- First gear of a servo gearbox: 3,000 rpm, 1 N m continuous, 3.2 N m peak, reversing.
- Datum: front face, z toward the motor.
- Drives three 45-tooth planets, module 0.6, 20°, centre distance 18.9 mm, z 0.6–10.6. Mesh backlash 0.01 mm, half of it on the planets.
- Sits in a steel hub that starts at z 13. The hub's bore is 9 mm to z 27.5, then 8 H7 to z 35.5.
- A ball bearing is seated on the hub's outside at z 16.5–26.5; that seat must keep its ground size.
- A slower shaft's 5 mm pip may rub on the front face.
- Lubrication: gear grease, for life. Quantity: 300 a year.

Centre distance and mating gear leave 18 teeth, 12 mm over the tips. The face is 13 mm and runs right up to the hub, past both ends of the 10 mm planets.

The stem has two jobs in two places. Under the bearing it is a sliding pilot of 8.99 mm, which guides the gear without swelling the hub. Behind the bearing, 8.03 mm grips the 8 mm bore over 6.5 mm. With 20 mm of steel round it the pressure is some 330 MPa, so it holds 330 × π × 8 × 6.5 × 0.1 × 4 = 22 N m at nominal fit, more than six times the peak.

Both stem diameters lie under the 9.3 mm tooth root, which lets the hob run out. 16MnCr5, case-hardened, suits teeth and rubbed face alike. Pilot and seat are ground in one holding so the gear runs true.

The part in FreeCAD (millimetres):

```python
"""Input sun."""

import math
import FreeCAD as App
import Part
from FreeCAD import Vector

LEAD_IN = 0.5
PRESS = 0.03
CLOSE_SLIP = 0.01  # on the diameter of the pilot, which slides in by hand
MODULE = 0.6
PRESSURE_ANGLE = 20
TOOTH_THINNING = 0.005
INPUT_SUN_TEETH = 18
INPUT_SUN_FACE = 13
SUN_PILOT_D, SUN_PILOT, SUN_SEAT_D, SUN_SEAT = 9, 14.5, 8, 7.5  # the press fit lies behind the bearing's journal, which so keeps its size


def polar(radius, angle):
    return Vector(radius * math.cos(math.radians(angle)), radius * math.sin(math.radians(angle)), 0)


def half_section(outside):
    points = [Vector(d / 2, 0, z) for d, z in outside]
    return Part.Face(Part.makePolygon(points + points[:1]))


def tooth_flank(teeth, root_d, tip_d, thickness, steps=2):
    """Radius and half angle of an involute tooth from the foot to the tip of its flank; thickness on the pitch circle."""
    base = MODULE * teeth / 2 * math.cos(math.radians(PRESSURE_ANGLE))
    involute = lambda r: math.tan(math.acos(base / r)) - math.acos(base / r)
    foot = max(base, root_d / 2)
    radii = [foot + (tip_d / 2 - foot) * k / steps for k in range(steps + 1)]
    return [(r, math.degrees(thickness / (MODULE * teeth) + involute(MODULE * teeth / 2) - involute(r))) for r in radii]


def toothed(teeth, root_d, flank):
    """A gear's outline, with a tooth on +x."""
    root, tip, step = root_d / 2, flank[-1], 360 / teeth
    edges = []
    for middle in (step * k for k in range(teeth)):
        rising = [polar(r, middle - half) for r, half in flank]
        falling = [polar(r, middle + half) for r, half in reversed(flank)]
        if flank[0][0] > root:
            edges.append(Part.LineSegment(polar(root, middle - flank[0][1]), rising[0]).toShape())
        edges.append(Part.Arc(*rising).toShape())
        edges.append(Part.Arc(*(polar(tip[0], middle + side * tip[1]) for side in (-1, 0, 1))).toShape())
        edges.append(Part.Arc(*falling).toShape())
        if flank[0][0] > root:
            edges.append(Part.LineSegment(falling[-1], polar(root, middle + flank[0][1])).toShape())
        edges.append(Part.Arc(*(polar(root, middle + a) for a in (flank[0][1], step / 2, step - flank[0][1]))).toShape())
    return Part.Face(Part.Wire(edges))


def tip_d(teeth):
    return MODULE * (teeth + 2)


def tooth_gaps(teeth, length):
    """What the hob takes out of a blank."""
    blank_d, root_d = tip_d(teeth), MODULE * (teeth - 2.5)
    wheel = toothed(teeth, root_d, tooth_flank(teeth, root_d, blank_d + 0.1, math.pi * MODULE / 2 - TOOTH_THINNING))
    return Part.makeCylinder(blank_d / 2 + 1, length).cut(wheel.extrude(Vector(0, 0, length)))


def input_sun_profile():
    """The turned blank's outside, front to rear, as (diameter, z)."""
    blank, pilot, seat, step = tip_d(INPUT_SUN_TEETH), SUN_PILOT_D - CLOSE_SLIP, SUN_SEAT_D + PRESS, INPUT_SUN_FACE + SUN_PILOT
    end = step + SUN_SEAT
    return [
        (0, 0),
        (blank - 2 * LEAD_IN, 0),
        (blank, LEAD_IN),
        (blank, INPUT_SUN_FACE),
        (pilot, INPUT_SUN_FACE),
        (pilot, step - 2 * LEAD_IN),
        (seat, step - LEAD_IN),
        (seat, end - LEAD_IN),
        (seat - 2 * LEAD_IN, end),
        (0, end),
    ]


sun = half_section(input_sun_profile()).revolve(Vector(0, 0, 0), Vector(0, 0, 1), 360)
sun = sun.rotated(Vector(0, 0, 0), Vector(0, 0, 1), 180 / INPUT_SUN_TEETH)  # the blank's seam falls in a tooth gap
sun = sun.cut(tooth_gaps(INPUT_SUN_TEETH, INPUT_SUN_FACE))

result = sun
Part.show(result)
```
